- A removable panel that mounts one standard servo on the side of a mobile robot, its shaft pointing outward.
- Behind it: an upright frame face, 76 wide and 100 mm high, with a window 58 wide and 70 mm high in its middle. Four M4 threads surround the centre at (±19.5, ±42).
- Servo: body 20 x 40 mm, long side upright, passing through panel and window; four M3 screws at (±5, ±24.5).
- Load: servo torque up to 1 N m about the shaft.
- Indoors. 800 a year.

A flat laser-cut plate does this job, with nothing to bend. It measures 60 x 98 mm: 1 mm wider than the frame's window on each side, so the window is covered, and inside the 76 x 100 mm face. The corners are rounded to 3 mm.

The opening is 20.5 x 41 mm, half a millimetre to a millimetre over the servo's body. That leaves 2.3 mm of metal between it and the 3.4 mm screw holes. This is enough, because 1 N m over 49 mm puts only about 20 N on each pair of screws, in the plane of the sheet where it is stiffest. For that load 1.9 mm of 5052-H32 is ample.

The four frame screws get 4.5 mm holes. Two upright slots, 24 x 4 mm, flank the opening.

CAD program (FreeCAD, mm):

```python
"""Servo plate."""

import FreeCAD as App
import Part
from FreeCAD import Vector

SHEET_T = 1.9
CLEAR = {2.2: 2.4, 3: 3.4, 4: 4.5, 5: 5.5}


def both(*points):
    """Each point and its mirror image in x."""
    return [(side * x, y) for x, y in points for side in (1, -1)]


def grid(x, y):
    return both((x, y), (x, -y))


SERVO_OPENING, SERVO_HOLES, SERVO_SLOT_X, SERVO_SLOT = (20.5, 41), (5, 24.5), 16.5, (24, 4)  # standard servo
PLATE_W, PLATE_H, PLATE_BOLTS, CORNER_R = 60, 98, (19.5, 42), 3


def centred_box(width, height):
    return Part.makeBox(width, height, SHEET_T, Vector(-width / 2, -height / 2, 0))


def holes(diameter, points):
    return [Part.makeCylinder(diameter / 2, SHEET_T, Vector(x, y, 0)) for x, y in points]


def slot(x, y, length, width):
    """Slot along y, with its overall length."""
    r = width / 2
    h = length / 2 - r
    edges = [
        Part.LineSegment(Vector(x + r, y - h, 0), Vector(x + r, y + h, 0)),
        Part.Arc(Vector(x + r, y + h, 0), Vector(x, y + h + r, 0), Vector(x - r, y + h, 0)),
        Part.LineSegment(Vector(x - r, y + h, 0), Vector(x - r, y - h, 0)),
        Part.Arc(Vector(x - r, y - h, 0), Vector(x, y - h - r, 0), Vector(x + r, y - h, 0)),
    ]
    wire = Part.Wire([e.toShape() for e in edges])
    return Part.Face(wire).extrude(Vector(0, 0, SHEET_T))


def servo_cutout():
    cutout = [centred_box(*SERVO_OPENING)]
    cutout += holes(CLEAR[3], grid(*SERVO_HOLES))
    cutout += [slot(x, y, *SERVO_SLOT) for x, y in both((SERVO_SLOT_X, 0))]
    return cutout


def plate_outline():
    outline = centred_box(PLATE_W, PLATE_H)
    corners = [e for e in outline.Edges if e.BoundBox.ZLength > SHEET_T / 2]
    outline = outline.makeFillet(CORNER_R, corners)
    return outline.cut(holes(CLEAR[4], grid(*PLATE_BOLTS)))


plate = plate_outline().cut(servo_cutout())

result = plate
Part.show(result)
```
